This part ties a lift column to the top of a sheet-steel case and holds the lift's motor and guide rods in line. Datum: centre of its underside, x right, y to the rear, z up.

- Case: 1.5 mm sheet with a 40 mm hole at the centre, a 16 mm hole for the cable at x −26, y 26, and M4 nuts at x, y ±45.
- Column: 80 mm square outside, 1.5 mm wall, lower edge at z 5. M3 screws come through its left and right walls at z 10, y −31 and 14.
- Motor, hanging below: 36 mm face at z 0, 22 mm pilot 2.5 mm high, four M3 threads 7 mm deep on a 14 mm radius at 45°.
- A 20 mm coupling turns on the axis from z 6 upward.
- Two 12 mm guide rods at x ±24, lower ends at z 7.
- An M12 × 1.5 cable gland at x −26, y 26.
- Load: 100 N acting 150 mm in front of the centre, 30 N of it up to 194 mm to the left.
- Indoor use, 1,500 pieces a year.

Rods, motor and column must share one centre, so I mill all their seats in one block of 6061-T6 plate. A folded sheet bracket would not hold the rods square.

The block is a 100 mm square base, 5 mm thick, with a plug 10 mm high on it. The plug is 76.8 mm square and fills the column with 0.1 mm a side. Its flanks have four M3 threads for the column's screws.

The rods sit 8 mm deep, with 7 mm of metal under them. A 22 mm bore takes the motor's pilot and clears the coupling by 1 mm. The motor's screws pass through the full 15 mm, so M3 × 20 screws enter the motor by 5 of its 7 mm.

The load's moment is 100 × 150 = 15 N m. Over the 90 mm between screw rows that is 167 N, or 83 N on each M4 screw. The part of the load that hangs to the left adds 30 × 194 / 90 / 2 = 32 N to the worst one. The gland's thread is cut straight into the block.

CAD program (build123d, mm):

```python
"""Column foot. Its underside lies at z 166 here, which is z 0 in the brief; x and y are the same."""

from itertools import pairwise
from math import acos, cos, hypot, radians, sin, tan
from build123d import *

def sind(a): return sin(radians(a))


def cosd(a): return cos(radians(a))


def polar(r, *angles): return [(r * cosd(a), r * sind(a)) for a in angles]


def corners(x, y): return [(-x, -y), (x, -y), (x, y), (-x, y)]


PITCH = {2: 0.4, 3: 0.5, 4: 0.7, 5: 0.8, 6: 1, 8: 1.25, 10: 1.5, 12: 1.75, 14: 2}  # metric coarse
CLEAR = {2: 2.4, 3: 3.4, 4: 4.5, 5: 5.5, 8: 9}
SHEET = 1.5
TOP = 166
GLAND_THREAD = (12, 1.5)
COLUMN = 80
COLUMN_TOP = 470
BASE = 100
BASE_T = 5
BASE_PLUG = 10
PLUG = COLUMN - 2 * SHEET - 0.2
BASE_SCREWS, WIRE_AT = corners(45, 45), (-26, 26)
COVER_FLANGE = 14
LOW_SCREW_Z, HIGH_SCREW_Z, COLUMN_SCREW_X = TOP + BASE_T + 5, COLUMN_TOP - 7, 33
GUIDE_D = 12
GUIDES = [(-24, 0), (24, 0)]
GUIDE_SEAT = 8
LIFT_MOTOR_HOLES = polar(14, 45, 135, 225, 315)
HIGH = (Align.CENTER, Align.CENTER, Align.MAX)
CUT = Mode.SUBTRACT


def rounded(points):
    """Corners (x, y, radius) become arcs (x, y, mid x, mid y)."""
    out = []
    for k, point in enumerate(points):
        if len(point) != 3:
            out.append(tuple(point))
            continue
        p, r = Vector(*point[:2]), point[2]
        u, v = ((Vector(*points[j % len(points)][:2]) - p).normalized() for j in (k - 1, k + 1))
        half = acos(u.dot(v)) / 2
        a, m, b = p + u * (r / tan(half)), p + (u + v).normalized() * (r / sin(half) - r), p + v * (r / tan(half))
        if not out or hypot(a.X - out[-1][0], a.Y - out[-1][1]) > 1e-6:
            out.append((a.X, a.Y))
        out.append((b.X, b.Y, m.X, m.Y))
    return out


def outline(points):
    points = rounded(points)
    return Face(Wire([Edge.make_three_point_arc(a[:2], b[2:], b[:2]) if len(b) == 4 else Edge.make_line(a[:2], b[:2])
                      for a, b in pairwise(points + [points[0][:2]]) if hypot(a[0] - b[0], a[1] - b[1]) > 1e-6]))


def prism(face, plane, length, taper=0):
    with BuildPart() as body:
        with BuildSketch(plane):
            add(face)
        extrude(amount=length, dir=plane.z_dir, taper=taper)
    return body.part


def oblong(size, grow=0):
    w, h, r = size
    return outline([(x, y, r + grow) for x, y in corners(w / 2 + grow, h / 2 + grow)])


def holes(plane, spots, d, depth):
    with Locations(plane), Locations(*spots):
        Cylinder(d / 2, depth, align=HIGH, mode=CUT)


def tapped(plane, spots, d, depth):
    holes(plane, spots, d, depth)
    holes(plane, spots, d - PITCH[d], depth + 3 * PITCH[d])


def facing(at, normal):
    return Plane(origin=at, z_dir=normal)


HALF = COLUMN / 2
FRONT_SCREWS = [((x, -HALF, HIGH_SCREW_Z), (0, -1, 0)) for x in (-COLUMN_SCREW_X, COLUMN_SCREW_X)] + \
               [((s * HALF, COVER_FLANGE - HALF - 5, LOW_SCREW_Z), (s, 0, 0)) for s in (-1, 1)]
REAR_SCREWS = [((s * HALF, 14, z), (s, 0, 0)) for s in (-1, 1) for z in (LOW_SCREW_Z, HIGH_SCREW_Z)]


def plug_holes(z):
    """The column's screws at this height, where they enter the plug."""
    return [(tuple(Vector(at) - Vector(way) * (HALF - PLUG / 2)), way) for at, way in FRONT_SCREWS + REAR_SCREWS if at[2] == z]


top, high = Plane.XY.offset(TOP + BASE_T + BASE_PLUG), BASE_T + BASE_PLUG
with BuildPart() as foot:
    add(prism(oblong((BASE, BASE, 3)), Plane.XY.offset(TOP), BASE_T))
    add(prism(oblong((PLUG, PLUG, 3)), top, -BASE_PLUG))
    holes(top, [(0, 0)], 22, high)
    holes(top, GUIDES, GUIDE_D, GUIDE_SEAT)
    holes(top, LIFT_MOTOR_HOLES, CLEAR[3], high)
    holes(top, [WIRE_AT], GLAND_THREAD[0], high)
    holes(top, BASE_SCREWS, CLEAR[4], high)
    for at, way in plug_holes(LOW_SCREW_Z):
        tapped(facing(at, way), [(0, 0)], 3, 6)

result = foot.part
```
